- Covers one corner of a chiller's folded steel lid plate, where the skirts cannot meet and cut edges stay open. One design should serve all four corners.
- Datum: the corner radius's centre in plan; heights from the plate's top face.
- Plate: 1.2 mm thick, corner radius 12.5 mm.
- Side and front skirts: flush with the plate's edge, 12 mm high, starting 16 mm from the cabinet's corner. The rear skirt stands 3.1 mm farther out and starts 30 mm from the corner.
- Side panel below: top edge 12 mm down.
- An M5 weld stud points down from the plate at the datum, with a 6.5 mm collar. Its nut has an 11.8 mm flange and is tightened to 0.8 N m.
- The cap may stand out at most 15 mm from the cabinet.
- Exposed to knocks, wiping and glycol splashes.
- 4,000 a year.

With equal arms, one shape turned by quarter turns fits every corner, and 4,000 a year from a single small mould justifies moulding. The material is ABS.

The cap wraps the corner with a wall of about 3 mm. Its arms end 29.5 mm from the cabinet's corner: they lap the side and front skirts by 13.5 mm and stop 0.5 mm before the rear skirt. The lower edge hangs 0.3 mm above the side panel, so the open corner is closed. The rim stands 1.5 mm above the plate and about 3 mm outside it, and takes knocks before the paint does.

Inside, a 2.5 mm lug lies under the plate with a 7 mm hole for the stud. The nut presses with about 0.8 / (0.2 × 0.005) = 800 N on 71 mm², or 11 MPa, which ABS bears.

Draft is 1° outside and 0.6° inside.

The part in CadQuery (millimetres):

```python
"""Corner cap. Origin: the corner radius's centre, on the plate's underside, 1.21 mm below the brief's datum."""

import cadquery as cq

T = 1.21
SKIRT = 12
POST_R = 12.5
POST_W = 29.5
CAP_H, CAP_WALL, CAP_PROUD, CAP_LUG = 13.2, 3.3, 1.5, 2.5

outer = POST_R + CAP_WALL
inner = POST_R + 0.1
low = outer - (POST_W + CAP_WALL)

cap = (
    cq.Workplane("XY", origin=(0, 0, T + CAP_PROUD - CAP_H))
    .moveTo(low, low)
    .lineTo(outer, low)
    .lineTo(outer, 0)
    .tangentArcPoint((0, outer), relative=False)
    .lineTo(low, outer)
    .close()
    .extrude(CAP_H, taper=1)
    .faces(">Z")
    .edges()
    .fillet(0.8)
)

# The room inside the cap, above and below its lug; it opens with the draft.
hollow = (
    cq.Workplane("XY", origin=(inner - 50, inner - 50, 0))
    .placeSketch(cq.Sketch().rect(100, 100).vertices().fillet(inner))
    .extrude(SKIRT, taper=-0.6)
)
cap = cap.cut(hollow).cut(hollow.mirror("XY", (0, 0, -CAP_LUG / 2)))

# leaves a lug under the plate's corner
lug_room = (
    cq.Sketch()
    .push([(inner - 25, inner - 25)])
    .rect(50, 50)
    .reset()
    .push([(outer / 2, outer / 2)])
    .rect(outer, outer, mode="s")
    .reset()
    .circle(8, mode="s")
    .circle(3.5)
)
cap = cap.cut(cq.Workplane("XY").placeSketch(lug_room).extrude(-CAP_LUG))

result = cap
```
